Twelve sprung fingers under a rotary brush carry hard scraper tips. Design one finger.

Datum: the corner of the holder's centre line, 68 mm from the brush's axis and 2.5 mm above the disc's underside; x outward, z up.

- Holder: a groove 5.4 mm wide and 5 mm deep runs from y = 24 to the corner and out to x = 54, with its bend at 13 mm radius. A screwed ring closes it from below as far as x = 30. At x = 54, y = 20 there is a round recess, 48 mm across and 6 mm deep.
- Tip: bored 5 mm, 26 mm deep. The finger's end lies at x = 193, z = -78. The tip's flat sole is cut at 36° to its bore and should lie flat under working load.

Load is up to 13 N upward at about x = 207. It should yield about 25 mm, and survive being dragged 100 mm sideways on a snag. Sea water. 144 a year.

A straight wire of this length would be far too stiff, so the finger needs more wire than the distance it spans. I bend it from 5 mm spring-hard stainless 301, with three turns of 20 mm mean radius at the groove's end. The 45 mm coil turns freely in the recess.

The coil holds 377 mm of wire. With the leg's own bending, the tip gives about 1.9 mm per newton, so 13 N moves it 25 mm. A 100 mm snag turns the coil by about 0.65 rad, or 10 N m, and 820 MPa in the wire.

Below the coil the leg runs out 21 mm lower, then bends down 45° at 30 mm radius and continues to the tip. It is 45° and not 36° because 13 N turns the end by about 9°, which brings the sole flat.

The 24 mm hook in the groove stops the finger from pulling out or turning. The wire is blackened.

The model, in CadQuery:

```python
"""Tine."""

from math import cos, radians, sin, tan
import cadquery as cq

TINE_D = 5
TINE_ROOT = 68
TINE_KNEE = 204
TINE_HOOK = 24
TINE_BEND = 13
KNEE_BEND = 30
TINE_SLOPE = 45
TINE_LEG = 81
TINE_COIL_AT = 122
TINE_COIL_R = 20
TINE_COILS = 3
TINE_COIL_PITCH = 7

COIL_X = TINE_COIL_AT - TINE_ROOT
KNEE_X = TINE_KNEE - TINE_ROOT
TINE_DROP = -TINE_COILS * TINE_COIL_PITCH
TINE_WAY = (cos(radians(TINE_SLOPE)), -sin(radians(TINE_SLOPE)))
KNEE_SETBACK = KNEE_BEND * tan(radians(TINE_SLOPE / 2))


def along_leg(distance):
    """Point in XZ at this distance past the knee corner."""
    return (KNEE_X + TINE_WAY[0] * distance, TINE_DROP + TINE_WAY[1] * distance)


def make_tine():
    helix = cq.Wire.makeHelix(TINE_COIL_PITCH, TINE_COIL_PITCH, TINE_COIL_R, lefthand=True)
    turn = (
        cq.Workplane("XZ")
        .center(TINE_COIL_R, 0)
        .circle(TINE_D / 2)
        .sweep(helix, isFrenet=True)
        .rotate((0, 0, 0), (0, 0, 1), -90)
    )

    tail_path = (
        cq.Workplane("XY")
        .moveTo(0, TINE_HOOK)
        .lineTo(0, TINE_BEND)
        .tangentArcPoint((TINE_BEND, 0), relative=False)
        .lineTo(COIL_X, 0)
        .wire()
    )
    tine = cq.Workplane("XZ", origin=(0, TINE_HOOK, 0)).circle(TINE_D / 2).sweep(tail_path)

    for k in range(TINE_COILS):
        tine = tine.union(turn.translate((COIL_X, TINE_COIL_R, -(k + 1) * TINE_COIL_PITCH)))

    leg_path = (
        cq.Workplane("XZ")
        .moveTo(COIL_X, TINE_DROP)
        .lineTo(KNEE_X - KNEE_SETBACK, TINE_DROP)
        .tangentArcPoint(along_leg(KNEE_SETBACK), relative=False)
        .lineTo(*along_leg(TINE_LEG))
        .wire()
    )
    leg = cq.Workplane("YZ", origin=(COIL_X, 0, TINE_DROP)).circle(TINE_D / 2).sweep(leg_path)
    return tine.union(leg)


result = make_tine()
```
